- Purpose: the left wing of an airliner-shaped stand under a counter robot. Staff also lift the robot by its wings: 2 kg plus 0.5 kg of contents, so about 12 N on each.
- Datum: counter z 0, on the robot's upright axis; x to its left, y back. All in mm.
- Hull skin to fit against: ellipsoid, half-axes 134, 173, 99, centre (0, −48, 81).
- Fixing points: two hollow wells stand out of the hull to x 138, at y −23 and −109, z 61. They are 9.4 across at the tip. Thread-forming screws, 2.9 in diameter, come out of them from inside the hull.
- A feed boss, 16 across, also stands out to x 138, at y −42, z 61, and must be covered.
- Room: window recesses begin at z 88 on the hull's side; the tip must stay within x 210.
- 1,000 a year, used indoors.

A hollow ABS cup, moulded and drawn along the span, covers the wells and feed boss without a thick section that would sink. Its outside is an ellipsoid with half-axes of 100, 67 and 30 mm about (85, −66, 61). The tip is at x 185. Where it meets the hull its top is at z 87, just under the windows.

The wall is 3 mm at the tip, and 2.5 to 3 mm elsewhere. The open end is cut to the hull's skin with a 0.1 mm gap, so the bosses, not the edge, set where the wing sits. Two bosses start at x 138, face to face with the wells, and are cored 2.4 mm for the 2.9 mm screws. No screw shows outside.

Lifting with 12 N at the tip, about 52 mm from the hull, gives 0.62 N·m. Once the gap closes, the wing tilts about its upper edge, 26 mm above the screws, so the two share 24 N of pull.

CAD program (build123d, mm):

```python
"""Left wing."""

import functools
import math
from build123d import *

STAND_WALL = 3
DRAFT = 0.7
SEAM = 0.1  # gap between the wing's open end and the hull's skin
BOSS_D = 6
PILOT_D = 2.4
HULL_AXES = (134, 173, 99)
HULL_Y = -48
HULL_Z = 81
WING_AT, WING_AXES = (85, -66, 61), (100, 67, 30)
WING_SCREWS, TENON_X = [(WING_AT[1] + 43, WING_AT[2]), (WING_AT[1] - 43, WING_AT[2])], 138
LEFT = (1, 0, 0)


def tan(a):
    return math.tan(math.radians(a))


def pin(at, way, d, length, draft=DRAFT):
    """A boss or core pin: d across at its tip, and widening by its draft along way."""
    return Solid.make_cone(d / 2, d / 2 + length * tan(draft), length, Plane(at, z_dir=way))


def pilot(at, way, d, length):
    """A cored hole for a thread-forming screw; it narrows from its mouth by its draft."""
    return pin(at, way, d, length, -0.55)


def ellipsoid(axes, at, inset=0, turn=(0, 90, 0), shear=0):
    """turn lays the ball's poles where no cut meets them; shear pushes its crown along x."""
    a, b, c = (v - inset for v in axes)
    ball = Solid.make_sphere(1).moved(Rot(*turn))
    return ball.transform_geometry(Matrix([[a, 0, shear * c, at[0]], [0, b, 0, at[1]], [0, 0, c, at[2]], [0, 0, 0, 1]]))


@functools.cache
def fuselage(inset=0):
    return ellipsoid(HULL_AXES, (0, HULL_Y, HULL_Z), inset, (0, 0, 180))


@functools.cache
def make_left_wing():
    bosses = [pin((TENON_X, y, z), LEFT, BOSS_D, 40) - pilot((TENON_X, y, z), LEFT, PILOT_D, 40) for y, z in WING_SCREWS]
    with BuildPart() as wing:
        add(ellipsoid(WING_AXES, WING_AT))
        add(ellipsoid(WING_AXES, WING_AT, STAND_WALL) - bosses, mode=Mode.SUBTRACT)
        add(fuselage(-SEAM), mode=Mode.SUBTRACT)
    return wing.part


result = make_left_wing()
```
